Design the cross-piece that closes the lower end of a telescopic inner mast, 300 a year. It must come off, because the carriage enters from below.

The datum is the middle of the mast. Two channel rails end on it, 120 mm deep, with outer faces at x ±301. Each takes M6 screws at x ±278.5, y ±52.5, and 8 mm dowels at x ±293.5, y ±40. A laden carriage twists each rail end with up to 560 N m about the vertical.

Lowered, the piece rests on a flat sole. Two bolt heads with 30 mm washers stand 13 mm out of the sole at x ±62, y 0. The carriage's rollers come down to 18 mm above the sole. Sensor leads hang at x ±113, up to 15 mm inside the rear edge. A switch vane, 50 x 6 mm, stands on top at x -110, along the front edge.

Thickness is squeezed from both sides: more than 13 mm to bury the bolt heads, less than 18 mm to miss the carriage. A 15 mm plate of S355, laser-cut to 602 x 120 mm, fits, with 40 mm holes round the heads.

The underside lands on the sole, so the M6 screws are countersunk from below. They only hold the piece on. The twist goes to two dowels per rail, 80 mm apart: 560 / 0.08 = 7 kN each, or 140 MPa of shear in an 8 mm pin. The dowel holes are reamed to 7.98 mm for a press fit, together with the rails, since welded rails never land exactly on a drawing. Those in the rails are then eased to 8.05 mm, a slip fit, so that the piece comes off with its pins.

Two notches, 24 mm wide and 30 mm deep, let the sensor leads pass. They leave 90 mm of plate, where the same twist bends it at 28 MPa. The vane is welded on.

The model, in CadQuery:

```python
"""Foot tie. The middle of the mast lies at x = 0, y = 865; the underside at z = 0."""

import cadquery as cq

MAST_X = 350
MAST_Y = 865
CLEAR = {3: 3.4, 4: 4.5, 5: 5.5, 6: 6.6, 8: 9, 10: 11, 12: 13.5, 16: 17.5}  # ISO 273, medium
PIN_SEAT = 7.98

FOOT_Y = MAST_Y + 62
SOLE_BOLTS = [(-62, 0), (62, 0)]  # from the middle of the mast
LEAD_X = 113
RAIL_W, RAIL_H, RAIL_T, RAIL_GAP, TIE_T = 120, 45, 15, 4, 15
INNER_X = MAST_X - RAIL_H - RAIL_GAP
FOOT_TIE_SCREWS = (2 * INNER_X - RAIL_H, RAIL_W - RAIL_T)  # the tie comes off to let the carriage in
RAIL_DOWELS = 80
FOOT_TIE_DOWELS = (2 * INNER_X - RAIL_T, RAIL_DOWELS)

# Right-hand lead notch, open to the rear
lead_notch = (
    cq.Workplane("XY", origin=(LEAD_X - 14, FOOT_Y - 32, 0))
    .rect(24, 40, centered=False)
    .extrude(TIE_T)
    .edges("|Z")
    .fillet(4)
)

tie = (
    cq.Workplane("XY", origin=(0, MAST_Y, 0))
    .rect(2 * INNER_X, RAIL_W)
    .extrude(TIE_T)
    .cut(lead_notch)
    .cut(lead_notch.mirror("YZ"))
    .faces("<Z")
    .workplane(origin=(0, MAST_Y, 0))
    .pushPoints(SOLE_BOLTS)
    .hole(40)
    .rarray(*FOOT_TIE_DOWELS, 2, 2)
    .hole(PIN_SEAT)
    .rarray(*FOOT_TIE_SCREWS, 2, 2)
    .cskHole(CLEAR[6], 14, 90)
)

result = tie
```
